This door closes the right main wheel bay in the belly of a jet model and swings down 90°. In mm: x aft of the nose, y right, z up from the parting plane.

- Bay corners (x, y): 1018, 221; 1316, 221; 1316, 295; 1064, 295.
- The belly's outside lies at about z −106, −100, −88 along y 221, and −93, −89, −80 along y 295, at x 1018, 1167, 1316.
- Hinge line: from 1100, 201, −90.0 to 1245, 201, −81.7.
- Two hinge arms, 3 thick, at x 1104 and 1245: their feet lie 30 to 44 outboard of the hinge line and 4 below it.
- The closing link's 2 mm pin, in a 2.5 clevis, sits at x 1191, 50 outboard and 2 below.
- A wooden strip, 11 wide, crosses from x 1072, 68 outboard, to x 1140, 44 outboard; its underside is 1.6 above the hinge line.

Suction is 1.5 kPa when shut. One a year.

Suction on the bay's 0.020 m² is 1,500 × 0.020 = 30 N, which two hinges and one link must hold. The leaf follows the curved belly outside and carries pads at odd heights inside. Printed in PA12, it comes out in one piece without a tool.

The leaf is 2.4 mm thick. It stands 1.2 mm inside the bay's edges, and 2.6 mm on the hinge side.

A plain leaf is too limp to stay shut. The suction centres 56 mm outboard of the hinge line and the link sits at 50, so the link must hold up 30 × 56 / 50 = 34 N, more than the whole suction, and 124 mm of leaf hangs aft of it and 170 mm ahead. With hinges free to tilt on their pins, the aft length, 70 mm wide (81 mm⁴, 1,700 MPa, 0.105 N/mm), sags 0.105 × 124⁴ / (8 × 1,700 × 81) = 22.5 mm at its end. The longer front, plain between the link and the wooden strip, sags more. So a rib 10 mm wide runs along the inside, at y 258 to 268, from x 1090 to 1313. Its top lies 5 mm above the hinge line, which makes it 10 to 11 mm high on both sides of the link and 8.5 mm at its rear end. A height of 10 mm raises the section to 3,320 mm⁴ and cuts the sag aft to 0.55 mm. Ahead of x 1130 the rib dips, passes 0.6 mm under the wooden strip and runs into the strip's own rib. There the strip takes over, and about 0.105 × 170⁴ / (8 × 1,700 × 3,320) = 1.9 mm is left. The rib's width also stiffens the leaf against twist.

Two pads, 6 mm long, rise to the hinge feet and leave 0.1 mm for glue. The link's lug is 2 mm thick to enter its clevis, with a block 8 mm long round its base that spreads the pull into the leaf. A rib 6 mm wide rises to the wooden strip and follows its slant.

All pads start inside the leaf's thickness, so they fuse with it and the outside stays smooth.

The part in build123d (millimetres):

```python
"""Right main door, built in its hinge's frame: origin on the hinge line at x 1100, x outboard, y up, z aft along the hinge."""

import functools
import math
from bisect import bisect
from build123d import *

cached = functools.cache
UP, DOWN = 1, -1
RIGHT = 1
GLUE = 0.1
BODY_HALF = 380
BODY_WALL = 1.7
LEADING_EDGE = [(0, 0), (50, 29), (100, 122), (150, 250), (235, 450), (380, 715), (500, 915), (640, 1102), (800, 1255), (1030, 1420), (1300, 1591), (1650, 1806)]  # y, x
BODY_ROWS = [  # x, deck on the centre line and at the wing root, belly on the centre line and at the wing root
    (0, 117, 88, 143, 122), (400, 115, 85, 140, 112), (700, 107, 79, 131, 95), (900, 99, 74, 124, 85), (1090, 88, 70, 117, 79),
    (1250, 73, 63, 106, 72), (1430, 44, 40, 80, 59), (1630, 7, 6, 40, 38), (1750, -18, -18, 20, 20)]
BODY_NOSE = ((118, 230), (262, 300))  # length over which deck and belly round off to the leading edge: centre line, wing root


def faired(xs, ys):
    """The natural cubic spline through the offsets, as a function."""
    h = [b - a for a, b in zip(xs, xs[1:])]
    diagonal, right, bend = [1.0], [0.0], [0.0] * len(xs)
    for i in range(1, len(h)):
        carry = h[i - 1] / diagonal[-1] if i > 1 else 0
        diagonal.append(2 * (h[i - 1] + h[i]) - carry * h[i - 1])
        right.append(6 * ((ys[i + 1] - ys[i]) / h[i] - (ys[i] - ys[i - 1]) / h[i - 1]) - carry * right[-1])
    for i in range(len(h) - 1, 0, -1):
        bend[i] = (right[i] - h[i] * bend[i + 1]) / diagonal[i]

    def curve(x):
        i = min(max(bisect(xs, x) - 1, 0), len(h) - 1)
        a, b = (xs[i + 1] - x) / h[i], (x - xs[i]) / h[i]
        return a * ys[i] + b * ys[i + 1] + ((a ** 3 - a) * bend[i] + (b ** 3 - b) * bend[i + 1]) * h[i] ** 2 / 6
    return curve


def mix(a, b, t):
    return a + (b - a) * t


def steps(a, b, count):
    return [mix(a, b, k / count) for k in range(count + 1)]


def columns(rows):
    first, *others = zip(*rows)
    return [faired(first, other) for other in others]


leading_edge, = columns([(-y, x) for y, x in LEADING_EDGE[:0:-1]] + LEADING_EDGE)
deck_mid, deck_root, belly_mid, belly_root = columns(BODY_ROWS)


def body_height(aft, y, side):
    """Height of deck or belly, so far aft of the leading edge."""
    x, out = leading_edge(y) + aft, (y / BODY_HALF) ** 2
    if side == UP:
        return mix(deck_mid(x), deck_root(x), out) * math.sqrt(1 - math.exp(-aft / mix(*BODY_NOSE[0], out)))
    return -mix(belly_mid(x), belly_root(x), out) * math.sqrt(math.tanh(aft / mix(*BODY_NOSE[1], out)))


class Panel:
    """A lifting surface in its own frame: x along the chord, y along the span, z from its mould line."""

    def __init__(self, front, height, wall, stations):
        self.front, self.height, self.wall, self.stations = front, height, wall, stations

    def point(self, s, y, side, depth=0.0):
        """The point s squared aft of the leading edge at station y, moved in by depth, and still at that station."""
        def outside(s, v):
            return self.front(v) + s * s, self.height(s * s, v, side if s >= 0 else -side)

        v = y
        for _ in range(12 if depth else 1):
            (x, z), (xs, zs), (xv, zv) = outside(s, v), outside(s + 1e-4, v), outside(s, v + 1e-3)
            normal = (-(zs - z) * 1e-3, (zs - z) * (xv - x) - (xs - x) * (zv - z), (xs - x) * 1e-3)
            inward = -side * depth / math.hypot(*normal)
            if abs(v - (v := y - inward * normal[1])) < 1e-3:
                break
        return x + inward * normal[0], z + inward * normal[2] if s else 0.0

    def z(self, x, y, side, depth=0.0):
        """Height of the surface that lies depth under the outside."""
        if not depth:
            return self.height(max(x - self.front(y), 0), y, side)
        low, high = 0.0, math.sqrt(max(x - self.front(y), 0) + 4 * abs(depth)) + 1
        for _ in range(19):
            s = (low + high) / 2
            low, high = (s, high) if self.point(s, y, side, depth)[0] < x else (low, s)
        return self.point(s, y, side, depth)[1]

    def curve(self, y, end, side, depth=0.0, count=32):
        """The section at station y, from the leading edge to x = end."""
        reach = math.sqrt(end - self.front(y))
        points = [self.point(s, y, side, depth) for s in steps(0, reach, count)]
        return Edge.make_spline([Vector(x, y, z) for x, z in points], parameters=list(range(count + 1)))

    def tangent(self, x, y, side, depth=0.0, toward=(1, 0)):
        """The place on that surface, with its z pointing out of the aircraft."""
        at = Vector(x, y, self.z(x, y, side, depth))
        along, across = (Vector(u, v, (self.z(x + u, y + v, side, depth) - self.z(x - u, y - v, side, depth)) / 2) for u, v in (toward, (-toward[1], toward[0])))
        return Plane(at, x_dir=along, z_dir=along.cross(across) * side).location

    def skin(self, side, end, stations=None):
        """One skin as a solid, lofted through its thin sections."""
        wires = []
        for y in stations or self.stations:
            outer, inner = (self.curve(y, end(y), side, depth) for depth in (0, self.wall))
            wires.append(Wire([outer, Edge.make_line(outer @ 1, inner @ 1), inner, Edge.make_line(inner @ 0, outer @ 0)]))
        return Solid.make_loft(wires)

    def room(self, face, depth, xs, ys):
        """What lies between the mould line and the surface that is depth under that skin."""
        wires = []
        for x in steps(*xs, 6):
            arch = Edge.make_spline([Vector(x, y, self.z(x, y, face, depth)) for y in steps(*ys, 8)], parameters=list(range(9)))
            wires.append(Wire([arch, *Wire.make_polygon([arch @ 1, (x, ys[1], 0), (x, ys[0], 0), arch @ 0], close=False).edges()]))
        return Solid.make_loft(wires)


HALF_STATIONS = (12, 25, 40, 56, 74, 95, 120, 150, 185, 225, 265, 305, 345, 385)
BODY = Panel(leading_edge, body_height, BODY_WALL, [-y for y in HALF_STATIONS[::-1]] + [0, *HALF_STATIONS])


def oblong(x0, x1, y0, y1):
    with BuildSketch() as sketch:
        with Locations(((x0 + x1) / 2, (y0 + y1) / 2)):
            Rectangle(abs(x1 - x0), abs(y1 - y0))
    return sketch.sketch


def rod(diameter, start, end):
    way = Vector(end) - Vector(start)
    return Solid.make_cylinder(diameter / 2, way.length, Plane(start, z_dir=way))


def handed(part, side):
    return part if side == RIGHT else mirror(part, Plane.XZ)


def local(place, point):
    return (place * Pos(*point)).position


def facing(point, way, toward=None):
    """A place at the point, with its z along that way."""
    return Plane(point, x_dir=toward, z_dir=way).location


CLEVIS_PIN = 2
HORN = 2
THICK_PLY = 4
DOOR_THICK = 2.4
DOOR_OFFSET = 20
DOOR_LUG = (50, -2)
HINGE_FOOT = (30, 44, -4)
LONG_RIB = ((57, 67), [(1090, 1), (1125, 1), (1130, 5), (1175, 5), (1220, 5), (1265, 5), (1313, 5)])  # the rib against sag: from, to across the bay; x and height of its top


class Door:
    """A door that hangs from the bay's -y edge, as on the right main gear. Its frame: x across the bay, y up, z aft along the hinge."""

    def __init__(self, edge, far, rib, axis, hinges, link, strip, parts):
        self.edge, self.far, self.hinges, self.link, self.strip, self.parts = edge, far, hinges, link, strip, parts
        self.reach = edge - DOOR_OFFSET - rib - GLUE
        ends = [Vector(x, edge - DOOR_OFFSET, BODY.z(x, edge, DOWN) + lift) for x, lift in axis]
        self.start, self.way = ends[0], (ends[1] - ends[0]).normalized()
        self.place = facing(self.start, self.way, (0, 1, 0))

    def s(self, x):
        return (x - self.start.X) / self.way.X

    def bay(self):
        with BuildSketch() as sketch:
            Polygon(*((x, self.edge) for x in (self.parts[0][0], self.parts[-1][1])), *self.far[::-1], align=None)
        return sketch.sketch

    def skin(self, u, s, depth):
        """Height of the belly over the hinge's frame."""
        w = 0
        for _ in range(4):
            at = local(self.place, (u, w, s))
            w += (BODY.z(at.X, at.Y, DOWN, depth) - at.Z) * self.way.X
        return w

    def pad(self, u0, u1, s, half, top, slant=0):
        ends = [(u0 + slant * way, u1 + slant * way, s + way) for way in (-half, half)]
        return Solid.make_loft([Wire.make_polygon([(a, self.skin(a, t, 1.4), t), (b, self.skin(b, t, 1.4), t), (b, top, t), (a, top, t)]) for a, b, t in ends], ruled=True)

    def strip_seat(self, start, end):
        """The rib under the strip, within the leaf that runs from start to end."""
        (x0, u0), (x1, u1), w = self.strip
        a, b = max(x0 - 4, start + 2), min(x1 + 4, end - 2)
        u = mix(u0, u1, ((a + b) / 2 - x0) / (x1 - x0))
        return self.pad(u - 3, u + 3, self.s((a + b) / 2), (b - a) / 2, w, (u1 - u0) / (x1 - x0))

    def long_rib(self):
        """The lengthwise rib: it follows the belly, and dips to pass under the strip."""
        (u0, u1), crest = LONG_RIB
        ends = [(self.s(x), top) for x, top in crest]
        return Solid.make_loft([Wire.make_polygon([(u0, self.skin(u0, s, 1), s), (u1, self.skin(u1, s, 1), s), (u1, top, s), (u0, top, s)]) for s, top in ends], ruled=True)

    def strip_place(self):
        (x0, u0), (x1, u1), w = self.strip
        return facing((u0, w + GLUE + THICK_PLY / 2, self.s(x0)), (0, 1, 0), (u1 - u0, 0, self.s(x1) - self.s(x0)))


GEAR_RIB_Y = 170
MAIN_DOOR = Door(221, [(1064, 295), (1316, 295)], GEAR_RIB_Y + THICK_PLY / 2, ((1100, 13), (1245, 13)), (1104, 1245), 1191, ((1072, 68), (1140, 44), 1.5), [(1018, 1316)])


@cached
def make_door(door, part, side):
    x0, x1 = door.parts[part]
    sections = []
    for x in steps(x0 - 3, x1 + 3, 10):
        outer, inner = (Edge.make_spline([Vector(x, y, BODY.z(x, y, DOWN, depth)) for y in steps(door.edge - 2, door.far[-1][1] + 2, 8)], parameters=list(range(9))) for depth in (0, DOOR_THICK))
        sections.append(Wire([outer, Edge.make_line(outer @ 1, inner @ 1), inner, Edge.make_line(inner @ 0, outer @ 0)]))
    with BuildSketch(Plane.XY.offset(-200)) as plan:
        add(door.bay())
        offset(amount=-1.2, kind=Kind.INTERSECTION)
        add(oblong(x0, x1, door.edge + 2.6, 400), mode=Mode.INTERSECT)
    with BuildPart() as panel:
        add(Solid.make_loft(sections))
        extrude(plan.sketch, amount=200, mode=Mode.INTERSECT)
    with BuildPart() as leaf:
        add(panel.part.moved(door.place.inverse()))
        add([door.pad(*HINGE_FOOT[:2], door.s(x), 3, HINGE_FOOT[2] - GLUE) for x in door.hinges if x0 < x < x1] + [door.strip_seat(x0, x1), door.long_rib()])
        if x0 < door.link < x1:
            (u, w), s = DOOR_LUG, door.s(door.link)
            add([door.pad(u - 2.6, u + 2.6, s, HORN / 2, w), door.pad(u - 5, u + 5, s, 4, w - 3.6), rod(5.2, (u, w, s - HORN / 2), (u, w, s + HORN / 2))])
            add(rod(CLEVIS_PIN + 0.2, (u, w, s - 2), (u, w, s + 2)), mode=Mode.SUBTRACT)
    return handed(leaf.part, side)


def raised(point, z):
    return Vector(point.X, point.Y, z)


def arch(start, end, z):
    return [start, raised(start, z), raised(end, z), end]


result = make_door(MAIN_DOOR, 0, RIGHT)
```
